The lower arm of our palletizing robot is hollow, and its cables are clamped inside. Fitters reach the clamp through a window in the arm's rear face; you design the lid.

The window is 168 × 78 mm with fully rounded ends. It lies in a flat raised frame of the same shape, 228 × 138 mm. From the window's centre, M6 threads lie 97 mm to each side along its length and 52 mm to each side across it.

The lid keeps hands and cartons off the cables. It carries no load beyond a knock, and swings with the arm, so nothing on it may work loose or catch. It comes off only for cable repairs. Indoors, with carton dust. 150 a year.

The frame is flat, so the lid can be flat too: one laser-cut blank with no bends and no tooling, which suits 150 a year.

It follows the window's shape at 220 × 130 mm. That overlaps the opening by 26 mm all round and stays 4 mm inside the frame's edge, so no rim stands out to catch on a carton. The four holes lie in the middle of the overlap, 13 mm from the lid's edge and 13 from the opening. They are 6.6 mm across, which takes up the spread of the tapped holes.

DC01 sheet, 2 mm thick, is cheap, takes paint well, and stays flat between screws that are at most 110 mm apart. Tumbling removes the burrs before painting, so a fitter can handle it without gloves. There is no gasket: the lid is a guard and not a seal.

The part in CadQuery (millimetres):

```python
"""Arm cover."""

import cadquery as cq

CLEAR = {3: 3.4, 4: 4.5, 5: 5.5, 6: 6.6, 8: 9, 10: 11, 12: 13.5, 16: 17.5, 20: 22}  # ISO 273 medium
ARM_COVER, ARM_COVER_T, ARM_COVER_SCREWS = (220, 130), 2, [(-97, 0), (97, 0), (0, -52), (0, 52)]

cover = (
    cq.Workplane("XY")
    .slot2D(*ARM_COVER)
    .extrude(ARM_COVER_T)
    .pushPoints(ARM_COVER_SCREWS)
    .circle(CLEAR[6] / 2)
    .cutThruAll()
)

result = cover
```
